Two cables enter a motor under a screwed-down hood. This part guards their cores where they pass through a cast wall, and holds the cables from below. Heights are from the shaft axis, depths from the motor's mounting face, widths from the centre plane.

- It lies on a flat pad at height 39.2. The window in the pad is 13.2 wide, from depth 123 to 132.2, with R2.5 corners, through a wall at most 8.4 thick.
- Cables: 7 diameter, at ±4.2, height 45, running front to back.
- The hood's clamping rib is at depth 112, with its face at height 45.5 and 6 mm round notches over the cables.
- Hood screws at ±12, depth 120.5, in 5.6 mm bosses. Above height 40 the hood is solid round them, to within 6.7 of the centre plane.
- Plugs of 8.2 × 6.7 and 9.4 × 4.3 must pass through the window.
- The hood holds the part down. Mains-voltage cores, warm air, some oil.
- 10,000 a year.

Cores at mains voltage must not rub on a cast edge, so the part is an insulating sleeve with a floor. It is moulded in flame-retardant glass-filled nylon, which is stiff enough to clamp against.

- The sleeve enters the window with 0.05 mm of play a side and reaches 8.4 mm down. Its wall is about 0.85 mm, which leaves at least 11.2 × 7.2 mm for the plugs.
- The 1 mm floor is 18.6 mm wide under the clamp. It narrows to 13.1 mm between the hood's screw bosses.
- A rib 18 mm wide and 2 mm thick rises to height 44.5, under the hood's rib. Its 6 mm notches bite the 7 mm jackets by 1 mm in all, and the 1 mm gap between the ribs lets them close on the rubber first.
- The sleeve has 0.6° of draft and the rib 1.5°.
- The sleeve's inner rims, top and bottom, have a 0.5 mm radius, because the live cores bend over them and a square glass-filled edge can chafe the insulation. The mould's halves meet in the bore where the lower radius starts, and that line must be free of flash.

The part in build123d (millimetres):

```python
"""Lead tray. It lines the window, lies under the cores, and is the lower jaw of the leads' clamp"""

from math import dist
from build123d import *

PAD_Y = 39.2
WINDOW_W = 13.2
WINDOW_Z = (123, 132.2)
WINDOW_R = 2.5
TRAY_T, TRAY_DEPTH, TRAY_PLAY = 1, 8.4, 0.05
TRAY_RIM_R = 0.5  # the live cores bend over the sleeve's inner rims
JAW_Z, JAW_W, JAW_T, JAW_BITE = 112, 18, 2, 1  # the leads are clamped between tray and hood
LEAD_D, LEAD_X, LEAD_Y = 7, 4.2, 45
CUT = Mode.SUBTRACT
LEADS = [(side * LEAD_X, LEAD_Y) for side in (-1, 1)]


def outline(points, plane=Plane.XY):
    """A sketch of a polygon; a third number rounds that corner."""
    with BuildSketch(plane) as sketch:
        Polygon(*[p[:2] for p in points], align=None)
        for radius in sorted({p[2] for p in points if len(p) > 2}):
            corners = [p[:2] for p in points if len(p) > 2 and p[2] == radius]
            fillet([v for v in sketch.vertices() if any(dist((v.X, v.Y), c) < 1e-4 for c in corners)], radius)
    return sketch.sketch


def oblong(u0, u1, v0, v1, *radius):
    return [(u0, v0, *radius), (u1, v0, *radius), (u1, v1, *radius), (u0, v1, *radius)]


def at_y(y):
    """A sketch plane across Y, drawn in X and Z; it extrudes toward -Y."""
    return Plane.XZ.offset(-y)


def at_z(z):
    return Plane.XY.offset(z)


def rounds(plane, places, diameter, length, mode=Mode.ADD, taper=0):
    """Pins, bosses or holes from a plane."""
    with BuildSketch(plane) as sketch:
        with Locations(*places):
            Circle(diameter / 2)
    extrude(sketch.sketch, length, mode=mode, taper=taper)


def wire_window(inset=0.0):
    """The way for the cores through the pad, in X and Z."""
    return oblong(inset - WINDOW_W / 2, WINDOW_W / 2 - inset, WINDOW_Z[0] + inset, WINDOW_Z[1] - inset, WINDOW_R - inset)


def jaw(face, root):
    """A rib with a notch for each lead; the two jaws leave less room than the jackets take."""
    rib = oblong(-JAW_W / 2, JAW_W / 2, JAW_Z - JAW_T / 2, JAW_Z + JAW_T / 2)
    extrude(outline(rib, at_y(root)), root - face, taper=1.5)
    rounds(at_z(JAW_Z - JAW_T / 2), LEADS, LEAD_D - JAW_BITE, JAW_T, CUT)


def tray_outline(grow, ahead=0.0):
    """The tray's floor in X and Z: wide under the jaw, narrow between the hood's screws."""
    wide, narrow, back = JAW_W / 2 + 0.3 + grow, WINDOW_W / 2 - TRAY_PLAY + grow, WINDOW_Z[1] - TRAY_PLAY + grow
    front, step = JAW_Z - JAW_T + 0.2 - grow - ahead, JAW_Z + JAW_T + grow
    half = [(wide, front, 0.8), (wide, step, 0.8), (narrow, step, 0.8), (narrow, back, WINDOW_R - TRAY_PLAY + grow)]
    return [*half, *[(-x, z, r) for x, z, r in half[::-1]]]


def tray_bore():
    with BuildPart() as bore:
        extrude(outline(wire_window(TRAY_T - 0.1), at_y(PAD_Y + TRAY_T)), TRAY_T + TRAY_DEPTH, taper=0.6)
    return bore.part


with BuildPart() as tray:
    extrude(outline(tray_outline(0), at_y(PAD_Y)), -TRAY_T)
    extrude(outline(wire_window(TRAY_PLAY), at_y(PAD_Y)), TRAY_DEPTH, taper=0.6)
    add(tray_bore(), mode=CUT)
    ends = tray.faces().sort_by(Axis.Y)  # the sleeve's lower end comes first, the floor's top last
    fillet([e for end in (ends[0], ends[-1]) for e in end.inner_wires()[0].edges()], TRAY_RIM_R)
    jaw(LEAD_Y - JAW_BITE / 2, PAD_Y + TRAY_T)

result = tray.part
```
